An energy chain carries the arm's wiring inside a robot's tower. Each end needs a holder: one on the fixed mast, one on the moving carriage. I want the same piece for both.

Mast and carriage have upright faces that look at each other, 72 mm apart. Each has two M3 threads, 12 mm apart, one above the other. Measured sideways from that line of threads, the carriage's face ends after 5 mm and the mast's after 12 mm. The lift nut's flange reaches 13 mm, and the chain must clear it.

The chain's end brackets are 15 mm wide and 24 mm high, with two 3.2 mm holes 12 mm apart, one above the other. The chain is 10 mm thick and bends to a 28 mm radius at its middle. The carriage's tail passes the mast at 6 mm.

The chain weighs about 10 g. We need 800 a year.

The chain has to hang beside the lift nut, where neither mast nor carriage has a face behind it. A flat plate reaches out to it: 38.5 x 24 x 3 mm, laser-cut from aluminium 6061-T6, then drilled and tapped in a jig.

The chain's middle lies 26 mm from the line of fixing threads. Its near edge is then at 18.5 mm, 5.5 mm clear of the nut's flange.

The thickness follows from the loop. Bent, the chain measures 2 x 28 + 10 = 66 mm across, and the faces are 72 mm apart, so each plate fills 3 mm. That also gives six turns of M3 thread for the chain's screws. Their ends may stand out behind, beside mast and carriage.

The plate is as high as the chain's bracket. Both pairs of holes lie evenly about its middle and go right through, so the same piece turned over serves the other end.

The model, in build123d:

```python
"""Chain plate. Holds an end of the energy chain out from the mast, or from the carriage.

x counts sideways from the lift nut's axis: the line of fixing threads lies at x = -8, the chain's middle at x = -34.
y = 0 is the middle of the plate's height, and z = 0 lies against mast or carriage.
"""

from build123d import *

CHAIN = (15, 24, 10)
CHAIN_Y = -34
CHAIN_PITCH = 12
CHAIN_PLATE_Y, CHAIN_PLATE_T = -8, 3
CLEAR = {2: 2.4, 2.5: 2.9, 3: 3.4, 4: 4.5}
Z = Vector(0, 0, 1)
SINKS = (Align.CENTER, Align.CENTER, Align.MAX)


def spots(points, out, frame=Location()):
    """A place at each point, its z along out."""
    return [frame * Plane(p, z_dir=out).location for p in points]


def drill(points, out, d, depth):
    with Locations(*spots(points, out)):
        Cylinder(d / 2, depth, align=SINKS, mode=Mode.SUBTRACT)


def either_side(size):
    return (-size / 2, size / 2)


with BuildPart() as plate:
    with BuildSketch():
        with Locations((CHAIN_Y - CHAIN[0] / 2, 0)):
            RectangleRounded(CHAIN_PLATE_Y + 5 - CHAIN_Y + CHAIN[0] / 2, CHAIN[1], 2, align=(Align.MIN, Align.CENTER))
    extrude(amount=CHAIN_PLATE_T)
    for x, d in ((CHAIN_PLATE_Y, CLEAR[3]), (CHAIN_Y, 3)):
        drill([(x, y, CHAIN_PLATE_T) for y in either_side(CHAIN_PITCH)], Z, d, CHAIN_PLATE_T)

result = plate.part
```
